- Holds two bought linear ball bushes, 45 mm outside and 64 mm long each, in which a lifting table's 30 mm post slides.
- Stands for good on a steel flange 10 mm thick with a 46.4 mm hole. The flange's top is the datum.
- When the table overruns its lower end, a tube of 54 mm outside and 48 mm inside lands on this part, 162 mm above the datum, with up to 10 kN.
- The post's head is 426 mm above the datum when raised and pushes sideways with 570 N, so the bushes should sit high.
- The bushes must be replaceable.
- 800 a year.

Both bushes need one straight bore, so the sleeve is turned from thick S235 tube and bored to 45 mm from the top in one clamping. The bore ends at a ledge 27 mm up, where it narrows to 40 mm. That puts the bushes as high as the retaining ring allows and shortens the post's overhang; the post still has 5 mm all round below them.

A groove 155 mm up takes a standard 45 mm circlip, so the bushes come out from above without a press tool.

The outside is 56 mm, which leaves a 5.5 mm wall. The landing tube meets the top face on a ring of 48 to 54 mm: 10,000 / 481 mm² = 21 MPa. A spigot of 46 mm, 8 mm long, centres the sleeve in its flange for welding. Both are zinc-plated together.

The model, in build123d:

```python
"""Guide sleeve."""

from functools import cache
from build123d import *

PLATFORM = 195
PAD_T = 8
LIFT_BASE = PLATFORM + PAD_T
GUIDE_FLANGE_T = 10
SLEEVE_PILOT = 46
SLEEVE_D, SLEEVE_BORE, SLEEVE_TOP, SLEEVE_SEAT, GUIDE_BUSH_D, GUIDE_BUSH_L = 56, 40, 375, 240, 45, 64
CIRCLIP_GROOVE = 1.85
CIRCLIP_ROOT = 47.5
CUT = Mode.SUBTRACT


def outline(*points, mode=Mode.ADD):
    """A polygon, whichever way round its corners are given."""
    area = sum(a[0] * b[1] - a[1] * b[0] for a, b in zip(points, points[1:] + points[:1]))
    Polygon(*(points if area > 0 else points[::-1]), align=None, mode=mode)


def barrel(d, a, b, mode=Mode.ADD):
    """A cylinder from a to b: two points, or two heights on the z axis."""
    a, b = (Vector(p) if isinstance(p, tuple) else Vector(0, 0, p) for p in (a, b))
    with Locations(Plane((a + b) / 2, z_dir=b - a)):
        Cylinder(d / 2, (b - a).length, mode=mode)


def turned(*points):
    """Revolves a half section of (radius, height) points about z."""
    with BuildSketch(Plane.XZ) as half:
        outline(*points)
    revolve(half.sketch, Axis.Z)


@cache
def make_guide_sleeve():
    foot = LIFT_BASE + GUIDE_FLANGE_T
    top, seat, bore, pilot, r = SLEEVE_TOP - foot, SLEEVE_SEAT - foot, GUIDE_BUSH_D / 2, SLEEVE_PILOT / 2, SLEEVE_D / 2
    groove = seat + 2 * GUIDE_BUSH_L
    with BuildPart() as sleeve:
        turned((SLEEVE_BORE / 2, -8), (pilot - 0.5, -8), (pilot, -7.5), (pilot, 0), (r, 0), (r, top - 0.5), (r - 0.5, top), (bore + 0.5, top), (bore, top - 0.5), (bore, seat), (SLEEVE_BORE / 2, seat))
        barrel(CIRCLIP_ROOT, groove, groove + CIRCLIP_GROOVE, CUT)
    return sleeve.part


result = make_guide_sleeve()
```
